On the left wing of a feathered research aircraft, this part carries a small propeller motor in free flight, and in the wind tunnel a nose cap of 15 mm diameter with a socket 13.1 mm wide and 2 mm deep. Measured from the centre of the motor's seating face, the wing's leading edge lies about 5.7 mm behind and 3 mm above, swept forward 10° toward the tip; 15 mm behind the face the wing's underside is about 2.7 mm below the motor axis, and a 1.7 mm pilot hole for a 2.2 mm screw runs up into it. The motor has four M2 holes on a 9 mm circle for M2 x 4 button-head screws, needs a hollow 4 mm wide and 1 mm deep in its seat for the end of its shaft, and pulls with up to 1.5 N, half the aircraft's weight, and two mounts are needed a year.

A thrust of 1.5 N is small, so reaching the screws settles the shape. I print it in PA12 powder, which forms the hollow pockets and the wing's saddle without tooling.

- The body is 15 mm across, flush with the cap, and narrows to 10 mm at its tail, 19.5 mm behind the face. A spigot 13 mm wide and 2 mm long centres the cap.
- The motor flange is 1.5 mm thick, which leaves 2.5 mm of each M2 screw for the motor's thread.
- Each motor screw is laid into a pocket that opens sideways, 4.2 mm wide. A 2.2 mm hole through the tail lets the key reach it, so the motor goes on before the mount is fitted to the wing.
- The rear is cut to the wing's own section and sits against its nose and underside.
- One screw enters from below. Its head sits 5.3 mm below the axis, with about 2.6 mm of nylon between head and wing.

The part in build123d (millimetres):

```python
"""Motor mount L.

The origin is the centre of the motor's seating face, with z forward along the motor's axis and x toward the wing tip.
The right mount is built first, with y down; the left one is its mirror image, with y up.
"""

import functools
import math
from build123d import *

ROOT_X, CHORD, DIHEDRAL = 30, 150, 11
TIP_X = 136
TIP_SWEEP = 19
COVER_END = 139
UPPER = [(90, 2.2, 2.2, 3), (42, 7, 4.5, 8), (18, 14, 9, 34), (8, 20, 9, 68), (1, 24, 21, 235), (-5, 32, 45, 400), (-9.5, 0, 0, 0)]
LOWER = [(90, 2, 2.2, 3), (35, 4.5, 5, 10), (8, 13, 12, 90), (-2.5, 0, 0, 0)]
SPAR_Y = -48
SCREW_HOLE = 2.5
SCREW_HEAD_ROOM = 4.8
MOTOR_AT = (81.5, 20, -3)
FAIRING_D = 15
MOUNT_D, MOUNT_TAIL_D, MOUNT_SPIGOT, MOUNT_FLANGE, MOUNT_L, MOUNT_SCREW = 13, 10, 2, 1.5, 19.5, (0, 5.3, -15)
MOTOR_PCD, MOTOR_HOLE, MOTOR_HEAD_ROOM, MOTOR_SCREW_ROOM, MOTOR_SHAFT_ROOM = 9, 2.2, 4.2, 5.5, 4  # a 1106 motor's four M2 x 4 button-head screws


def bar(start, end, d, mode=Mode.ADD):
    """A round bar or bore between two points."""
    run = Vector(end) - Vector(start)
    add(Solid.make_cylinder(d / 2, run.length, Plane(start, z_dir=run)), mode=mode)


PANEL = Pos(ROOT_X, 0, 0) * Rot(0, -DIHEDRAL, 0)
MOTOR = PANEL * Plane(MOTOR_AT, (1, 0, 0), (0, 1, 0)).location


def flats(rows, side, swept):
    """The planes of the skin's flats, facing out: side 1 is the top, -1 the underside."""
    root = Vector(ROOT_X, 0, 0)
    tip = Vector(TIP_X, TIP_SWEEP, (TIP_X - ROOT_X) * math.tan(math.radians(DIHEDRAL))) if swept else Vector(TIP_X, 0, 0)
    planes = []
    for slope, at_root, at_tip, _ in rows:
        aft = Vector(0, -math.cos(math.radians(slope)), side * math.sin(math.radians(slope)))
        planes.append(Plane(root, z_dir=aft.cross(tip - root) * side))
        root, tip = root + aft * at_root, tip + aft * (at_tip if swept else at_root)
    return planes


def fold_axis(a, b, radius):
    """The axis of the rounded fold between two flats."""
    along, u, v = a.z_dir.cross(b.z_dir), a.z_dir.dot(a.origin) - radius, b.z_dir.dot(b.origin) - radius
    return Axis((b.z_dir.cross(along) * u + along.cross(a.z_dir) * v) / along.dot(along), along)


def round_folds(solid, planes, radii, inset):
    """Trims the solid back to the planes and rounds the folds between them."""
    for plane in planes:
        solid = solid.split(plane.offset(-inset), Keep.BOTTOM)
    for a, b, radius in zip(planes, planes[1:], radii):
        axis, r = fold_axis(a, b, radius), radius - inset + 0.002
        centre, rays = axis.position - axis.direction * 300, (a.z_dir, (a.z_dir + b.z_dir).normalized(), b.z_dir)
        arc, beyond = [centre + n * r for n in rays], [centre + n * (1.5 * r + 1) for n in rays]
        ridge = Face(Wire([Edge.make_three_point_arc(*arc), *Wire.make_polygon([arc[0], *beyond, arc[2]], close=False).edges()]))
        solid = solid.cut(Solid.extrude(ridge, axis.direction * 600)).solid()
    return solid


@functools.cache
def skin(inset, swept=True, rear=False):
    """The solid wing, less an inset all round: the right panel, or the straight middle; or only what lies behind the spar."""
    x0, x1 = (ROOT_X - 2, COVER_END + 1) if swept else (-ROOT_X - 2, ROOT_X + 2)
    solid = Solid.make_box(x1 - x0, CHORD + 41, 80, Plane((x0, -CHORD - 1, -30)))
    if rear:
        solid = solid.split(Plane.XZ.offset(5 - SPAR_Y), Keep.TOP)
    first = 3 if rear else 0
    for rows, side in ((UPPER, 1), (LOWER, -1)):
        solid = round_folds(solid, flats(rows, side, swept)[first:], [r[3] for r in rows[first:]], inset)
    return solid


def make_motor_mount_r():
    """For flight a motor is screwed to the flange from behind, before the mount goes on the wing."""
    seat = Vector(MOUNT_SCREW)
    with BuildPart() as mount:
        with BuildSketch(Plane.XZ):
            with BuildLine():
                Polyline((0, -MOUNT_L), (0, 0), (MOUNT_D / 2, 0), (MOUNT_D / 2, -MOUNT_SPIGOT), (FAIRING_D / 2, -MOUNT_SPIGOT), (FAIRING_D / 2, -MOUNT_L / 2))
                TangentArc((FAIRING_D / 2, -MOUNT_L / 2), (MOUNT_TAIL_D / 2, -MOUNT_L), tangent=(0, -1))
                Line((MOUNT_TAIL_D / 2, -MOUNT_L), (0, -MOUNT_L))
            make_face()
        revolve(axis=Axis.Z)
        add(MOTOR.inverse() * skin(0), mode=Mode.SUBTRACT)
        # Each screw is laid into an open pocket, and its key goes through the tail
        with BuildSketch(Plane.XY.offset(-MOUNT_FLANGE)):
            with PolarLocations(MOTOR_PCD, 4, 45):
                SlotCenterToCenter(MOTOR_PCD, MOTOR_HEAD_ROOM)
        extrude(amount=-MOTOR_SCREW_ROOM, mode=Mode.SUBTRACT)
        with PolarLocations(MOTOR_PCD / 2, 4, 45):
            Hole(MOTOR_HOLE / 2)
        bar((0, 0, 0), (0, 0, -1), MOTOR_SHAFT_ROOM, Mode.SUBTRACT)
        bar(seat, seat - (0, FAIRING_D / 2, 0), SCREW_HOLE, Mode.SUBTRACT)
        bar(seat, seat + (0, FAIRING_D / 2, 0), SCREW_HEAD_ROOM, Mode.SUBTRACT)
    return mount.part


part = make_motor_mount_r()
about = Plane.XZ

with BuildPart() as left:
    mirror(part, about)

result = left.part
```
